A drone's arm folds down for transport about a level hinge. Design the moving lug; two sit on each arm.

Datum is the hinge axis, with the arm spread:
- The arm's end is a 48 mm stainless collar, its axis 38 mm above the hinge. It runs from the vertical plane through the hinge to 24 mm outboard.
- A fixed collar of the same diameter and height meets it at that plane, on the inboard side.
- The hinge pin is 10 mm. Fixed lugs leave 20.5 mm between them for both moving lugs.
- The arm turns from 0 to 90° down, and your lug must stop it at 90° against the fixed collar.

In flight the pin pulls with 1.9 kN, shared by two lugs. Outdoors, with vibration. 360 a year.

Each lug takes 0.95 kN. Laser-cut 4.76 mm plate with a 12 mm radius round a 10.1 mm hole leaves 13.9 × 4.76 = 66 mm² beside the pin: 14 MPa. The foot works harder, because the pin pulls 14.6 mm below it: 950 × 14.6 = 13,900 N mm on 4.76 × 20² / 6 = 317 mm³ makes 44 MPa. The weld needs a 3 mm throat along the whole foot, and then sees 69 MPa. The plate is 304 stainless, to weld to the collar, and yields at about 205 MPa.

The outer face runs 0.1 mm inside the fixed lug, so the pair also guides the arm sideways. The foot is flat and 14.6 mm above the hinge, where the inner face touches the round collar. The gap that opens toward the outer face takes the weld. The foot runs from 2 to 22 mm outboard, clear of the joint's face.

A heel reaches 14.6 mm inboard, below the hinge. After 90° its 5 mm end face has swung up under the fixed collar and stops the arm, with no extra piece.

The laser cuts the hole at 9.5 mm. It is reamed to the drawn 10.1 mm in line after welding, with the collars clamped face to face, so weld distortion can't hold the joint open.

The part in CadQuery (millimetres):

```python
"""Arm lug. Its heel meets the fixed collar when the arm hangs straight down. The hinge's axis is z; x points outboard and y up."""

import math
import cadquery as cq


def sin(degrees):
    return math.sin(math.radians(degrees))


def cos(degrees):
    return math.cos(math.radians(degrees))


PLATE = 4.76
ARM_D = 48
SPIGOT_COLLAR = 24
LUG_DROP = 38
LUG_R = 12
LUG_FOOT = 2
LUG_PLAY = 0.1
LUG_HEEL = 5
HINGE_L = 30
LUG_HOLE_D = 10.1
COLLAR_R = ARM_D / 2
ROOT_LUG_Y = HINGE_L / 2 - PLATE  # each fixed lug's inner face
ARM_LUG_Y = ROOT_LUG_Y - LUG_PLAY - PLATE
y = ARM_LUG_Y  # this lug's inner face, so far aside of the arm's axis; not the y that points up
collar = SPIGOT_COLLAR
heel = LUG_HEEL

top, reach = LUG_DROP - math.sqrt(COLLAR_R ** 2 - y ** 2), collar - LUG_FOOT
lug = (
    cq.Workplane("XY")
    .circle(LUG_R)
    .extrude(PLATE)
    .polyline([(0, 0), (LUG_R * cos(45), -LUG_R * sin(45)), (reach, top - 4), (reach, top), (LUG_FOOT, top)])
    .close()
    .extrude(PLATE)
)
if heel:
    lug = (
        lug.polyline([(0, 0), (-top, heel - LUG_R), (-top, -LUG_R), (0, -LUG_R)])
        .close()
        .extrude(PLATE)
    )
lug = lug.moveTo(0, 0).circle(LUG_HOLE_D / 2).cutThruAll()

result = lug
```
